The outer wing of a drone has 0.9 mm formed ABS skins on a carbon spar. This rib is its inner end, the one place where the skins are held lengthwise; elsewhere they slide. In mm, y is aft from the root's leading edge and z up from the chord plane.

- The skins follow NACA 4415, here from about y 17 to 290.
- Spar: 16 in diameter, at y 124, z 7.
- The inboard face lies 0.15 from an aluminium rib, to which the outer wing must stay attached.
- Screw heads stand out of that rib: 5.7 in diameter at y 47.5, z 17.5 and -7.5; 7.6 in diameter at y 74, z 20 and 0.6. More begin behind y 257.
- A 3 mm servo lead passes at y 160, z 10.
- Lift passed on: up to 80 N.
- Temperature: 40 K either way.
- Two per aircraft, 200 a year.

Heat decides the material. The skins are ABS, so the rib is ABS too, and the glue line round its edge sees no difference in growth. It is milled from 3 mm sheet, since ABS melts under a laser and gives off hydrogen cyanide.

The aluminium beside it grows less. If the rib were glued to it over its full length, the ends would tear. I bond it only for 50 mm each side of the spar, in elastic glue. There the two differ by about 0.12 mm in 40 K. Across the 0.15 mm gap that would be a shear of 80%, too much for a soft joint to follow for years. So the inboard face has a recess there, 0.35 mm deep, which makes the glue 0.5 mm thick; the shear is then 25%. The recess gives each wing its own rib: the program builds the port one, and the starboard one is milled as its mirror image. The spar itself is bonded in a 16.16 mm hole, where the recess leaves 2.65 mm of the rib; 80 N on 16 x 2.65 mm is under 2 MPa.

Slots 7 and 9 mm wide clear the screw heads, so the rib can lie close to the metal. It stops at y 255, ahead of the rear screws. Three windows save weight and leave 4.5 mm at the skins, but only 3.2 mm at the upper one where the 9 mm slot runs into the first window; the middle one passes the servo's lead.

The part in build123d (millimetres):

```python
"""Anchor rib. The root of the outer wing, and the one place where it is held: bonded to the spar, and for 50 each way from it,
in elastic glue, to the aluminium rib beside it, whose screw heads it clears.
It lies flat here: x is aft and y up, which are the brief's y and z, and z runs through its thickness from the inboard face.
This is the port rib; the starboard one is its mirror image"""

import math
from bisect import bisect
from functools import cache
from itertools import accumulate
from typing import NamedTuple
from build123d import *

BOOM_X = 574
SIDES = (1, -1)                   # upper and lower, or the rib's two faces
WING_WALL = 0.9
WING_PLY = {1: 0.8, -1: 0.6}
BOND = 0.08
PLY = 3
METAL_RIB = 2.5
ROOT_X, ROOT_CHORD = 147, 312
SEAM_X = 594.8                    # the inner wing's plywood skins, with a straight taper, meet the ABS ones here
WING = ((570, 15.5, 292), (660, 22, 284.5), (800, 37, 273), (900, 53, 264), (995, 75, 256), (1070, 106, 248), (1127, 140, 241), (1170, 184, 236), (1205, 227, 233))
WING_FOIL, CREST = (0.15, 0.04), 0.4                           # thickness and camber, and the camber's share of the chord: NACA 4415
JOINER_Y = 95
JOINER_Z = 10.3
RIB_EAR_R = 23
RIB_EAR_ANGLE = 25
SPAR_Y = 124
SPAR_Z = 7
SPAR_D = 16
RIB_EDGE = 4.5                    # left round a rib's windows
REAR_PLATE_FROM = (257, 12)
REAR_PLATE_L = 34
HARDPOINT_W = 36
REAR_POINT_Y = (REAR_PLATE_FROM[0], REAR_PLATE_FROM[0] + REAR_PLATE_L)
FRONT_POINT_SCREWS = ((47.5, 17.5), (47.5, -7.5))
SKIN_GAP = 0.15
SOFT_BOND, SOFT_REACH = 0.5, 50   # the elastic glue's thickness, and how far it reaches each way from the spar


@cache
def faired(rows):
    """The rows as a smooth function of a share, 0 to 1, of the way through them."""
    steps = [math.hypot(b[0] - a[0], 3 * (b[1] - a[1]), 3 * (b[2] - a[2])) for a, b in zip(rows, rows[1:])]
    run = [0, *accumulate(steps)]
    rates = [[(v - u) / h for u, v in zip(a, b)] for a, b, h in zip(rows, rows[1:], steps)]
    slopes = [rates[0], *rates]
    for _ in range(30 * (len(rows) > 2)):       # relaxed until the curvature is the same on both sides of each row
        inner = [[(3 * (p * k + q * h) - k * u - h * v) / (2 * (h + k)) for p, q, u, v in zip(a, b, before, after)]
                 for a, b, h, k, before, after in zip(rates, rates[1:], steps, steps[1:], slopes, slopes[2:])]
        first, last = ([(3 * p - u) / 2 for p, u in zip(rates[k], inner[k])] for k in (0, -1))
        slopes = [first, *inner, last]

    def row(share):
        k = min(max(bisect(run, share * run[-1]) - 1, 0), len(steps) - 1)
        t, h = (share * run[-1] - run[k]) / steps[k], steps[k]
        return [(1 + 2 * t) * (1 - t) ** 2 * a + t * (1 - t) ** 2 * h * p + t * t * (3 - 2 * t) * b + t * t * (t - 1) * h * q
                for a, b, p, q in zip(rows[k], rows[k + 1], slopes[k], slopes[k + 1])]
    return row


@cache
def share_at(rows, station):
    low, high = 0, 1
    for _ in range(40):
        middle = (low + high) / 2
        low, high = (middle, high) if faired(rows)(middle)[0] < station else (low, middle)
    return low


def curve(points):
    return Edge.make_spline(points, parameters=list(range(len(points))))


def two_sided(upper, lower):
    """The wire round two splines that run the same way."""
    return Wire([curve(upper), Edge.make_line(upper[-1], lower[-1]), curve(lower[::-1]), Edge.make_line(lower[0], upper[0])])


class Section(NamedTuple):
    """An aerofoil: y of its edges, its thickness and camber as shares of the chord, and the wall of its skins."""
    lead: float
    trail: float
    thickness: float
    camber: float
    wall: float


class Panel(NamedTuple):
    """A length of aerofoil: its rows (x, leading edge, trailing edge), its thickness and camber, and the wall of its skins."""
    rows: tuple
    foil: tuple
    wall: float

    def section(self, x):
        return Section(*faired(self.rows)(share_at(self.rows, x))[1:], *self.foil, self.wall)


OUTER_WING = Panel(WING, WING_FOIL, WING_WALL)
INNER_WING = {side: Panel(((ROOT_X, 0, ROOT_CHORD), (SEAM_X, *OUTER_WING.section(SEAM_X)[:2])), WING_FOIL, wall) for side, wall in WING_PLY.items()}
DIP, TRAIL_GAP = 0.3, 0.05        # each side's mould line runs on past the seam at the nose, and ends just clear of it at the trailing edge


def wing_section(x):
    return (INNER_WING[1] if x < SEAM_X else OUTER_WING).section(x)


def foil(section, side, q):
    """A point of an aerofoil's mould line: y, and height from the seam. q is the root of the share of the chord."""
    chord, share = section.trail - section.lead, q * q
    form = 5 * section.thickness * (0.2969 * q - 0.126 * share - 0.3516 * share ** 2 + 0.2843 * share ** 3 - 0.1036 * share ** 4)
    arch = 1 - ((share - CREST) / (CREST if share < CREST else 1 - CREST)) ** 2
    return section.lead + chord * share, chord * (form + side * section.camber * arch) - DIP + (DIP + TRAIL_GAP) * share


def skin_z(section, side, y):
    """z of an aerofoil's upper or lower mould line at y."""
    return side * foil(section, side, math.sqrt((y - section.lead) / (section.trail - section.lead)))[1]


def profile(*sections, grow=-BOND, end=None):
    """The face inside all the given aerofoil sections, grown from their mould lines and cut square at y = end."""
    lead = max(section.lead for section in sections)
    end = end or min(section.trail for section in sections)
    halves = []
    for side in SIDES:
        stations = [lead + (end - lead) * (k / 30) ** 2.4 for k in range(1, 31)]
        line = [Vector(y, min(side * skin_z(section, side, y) for section in sections)) for y in stations]
        ways = [after - before for before, after in zip([line[0], *line], [*line[1:], line[-1]])]
        line = [p + way.normalized().rotate(Axis.Z, 90) * grow for p, way in zip(line, ways) if p.Y > (0 if grow > 0 else 0.1 - 2.5 * grow)]
        halves.append([Vector(p.X, side * p.Y) for p in line])
    return Face(two_sided(*halves))


def window(section, front, back):
    """A round-ended opening in a rib, between two y."""
    def end(edge, way):
        radius = 0
        for _ in range(3):
            top, bottom = (skin_z(section, side, edge + way * radius) for side in SIDES)
            radius = round(min((top - bottom) / 2 - RIB_EDGE, (back - front) / 2 - 1), 1)
        return Vector(edge + way * radius, round((top + bottom) / 2, 1)), radius

    (a, first), (b, second) = end(front, 1), end(back, -1)
    angle = math.degrees(math.acos((first - second) / (b - a).length))
    up, down = ((b - a).normalized().rotate(Axis.Z, side * angle) for side in SIDES)
    with BuildSketch() as sketch:
        with BuildLine():
            Line(b + up * second, a + up * first)
            TangentArc(a + up * first, a + down * first, tangent=up.rotate(Axis.Z, 90))
            Line(a + down * first, b + down * second)
            TangentArc(b + down * second, b + up * second, tangent=down.rotate(Axis.Z, 90))
        make_face()
    return sketch.sketch


def plate(sketch, thick=PLY):
    """A flat piece, standing on z = 0."""
    with BuildPart() as part:
        extrude(sketch, amount=thick, dir=(0, 0, 1))
    return part.part


RIB_EAR_AT = [(-RIB_EAR_R * math.cos(math.radians(RIB_EAR_ANGLE)), s * RIB_EAR_R * math.sin(math.radians(RIB_EAR_ANGLE))) for s in SIDES]
BOOM_RIB_X = [BOOM_X + s * (HARDPOINT_W / 2 + BOND + METAL_RIB / 2) for s in (-1, 1)]
ANCHOR_RIB_X = BOOM_RIB_X[1] + METAL_RIB / 2 + SKIN_GAP + PLY / 2

sections = [wing_section(ANCHOR_RIB_X + s * PLY / 2) for s in SIDES]
with BuildSketch() as sketch:
    add(profile(*sections, end=REAR_POINT_Y[0] - 2))
    with Locations((SPAR_Y, SPAR_Z)):
        Circle(SPAR_D / 2 + BOND, mode=Mode.SUBTRACT)
    with Locations(*((y, z + math.copysign(5, z)) for y, z in FRONT_POINT_SCREWS)):
        SlotCenterToCenter(10, 7, rotation=90, mode=Mode.SUBTRACT)
    with Locations((JOINER_Y + RIB_EAR_AT[0][0], JOINER_Z)):
        SlotCenterToCenter(2 * RIB_EAR_AT[0][1], 9, rotation=90, mode=Mode.SUBTRACT)
    for span in ((58, 111), (142, 182), (187, 232)):
        add(window(sections[0], *span), mode=Mode.SUBTRACT)

with BuildPart() as part:
    add(plate(sketch.sketch))
    with Locations((SPAR_Y, SPAR_Z, 0)):       # the recess for the elastic glue
        Box(2 * SOFT_REACH, 2 * SOFT_REACH, SOFT_BOND - SKIN_GAP, align=(Align.CENTER, Align.CENTER, Align.MIN), mode=Mode.SUBTRACT)

result = part.part
```
